Two equal halves of this part form the core of a 14 µH choke with nine turns, which works at 60 kHz in an inverter's battery converter and sees 18 A and must stand brief peaks of 48 A. From the plane where the halves meet and the coil's axis, the bobbin's bore is 12.9 × 25.4 mm, its ends lie 12.85 mm away, and the finished coil is 28.1 mm wide. The pair is held on a flat seat by a strap that is 42.6 mm wide inside and 40 mm above the seat, with a 3 mm foam cushion to be squeezed to about 2 mm; 240,000 halves are needed a year.

At 60 kHz the core must be nearly free of eddy currents, so it is manganese-zinc ferrite, pressed and fired. An E shape surrounds the coil on two sides, and two halves close over the bobbin.

Each half is 40.6 × 25 mm and 19 mm high, so the pair and its squeezed cushion fill the strap's 40 mm. The centre leg of 12.5 × 25 mm has 0.2 mm of play a side in the bobbin, since firing shifts sizes by about 1%. The window is 28.6 mm across and 13 mm deep.

The centre leg is ground 1.7 mm short, which makes a gap of 3.4 mm in the pair. Counting the field's spread by one gap length, µ0 × 9² × (15.9 × 28.4 mm²) / 3.4 mm = 13.5 µH, to be confirmed on samples. The outer legs touch, so the only gap lies inside the coil. With the back, they are the smallest section: 14 µH × 48 A / (9 × 300 mm²) = 0.25 T, which this ferrite can carry.

CAD program (build123d, mm):

```python
"""Tank core, one half. Its back is z = 0, and the halves meet at z = 19; the coil's axis is the z axis."""

from typing import NamedTuple
from build123d import *

def pair(half):
    return -half, half


class ECore(NamedTuple):
    long: float
    deep: float
    high: float
    leg: float
    window: float  # between the outer legs
    window_high: float
    wall: float  # of the bobbin
    play: float  # round the leg, which strays 1 % in firing
    apron: float = 0  # of the flanges, beyond the windings


E40 = ECore(40.6, 25, 19, 12.5, 28.6, 13, 1.1, 0.2)
TANK_GAP = 3.4
ON = (Align.CENTER, Align.CENTER, Align.MIN)
UNDER = (Align.CENTER, Align.CENTER, Align.MAX)
core = E40
gap = TANK_GAP

with BuildPart() as half:
    Box(core.long, core.deep, core.high, align=ON)
    with Locations([(x, 0, core.high) for x in pair((core.window + core.leg) / 4)]):
        Box((core.window - core.leg) / 2, core.deep, core.window_high, align=UNDER, mode=Mode.SUBTRACT)
    if gap:
        with Locations((0, 0, core.high)):
            Box(core.leg, core.deep, gap, mode=Mode.SUBTRACT)

result = half.part
```
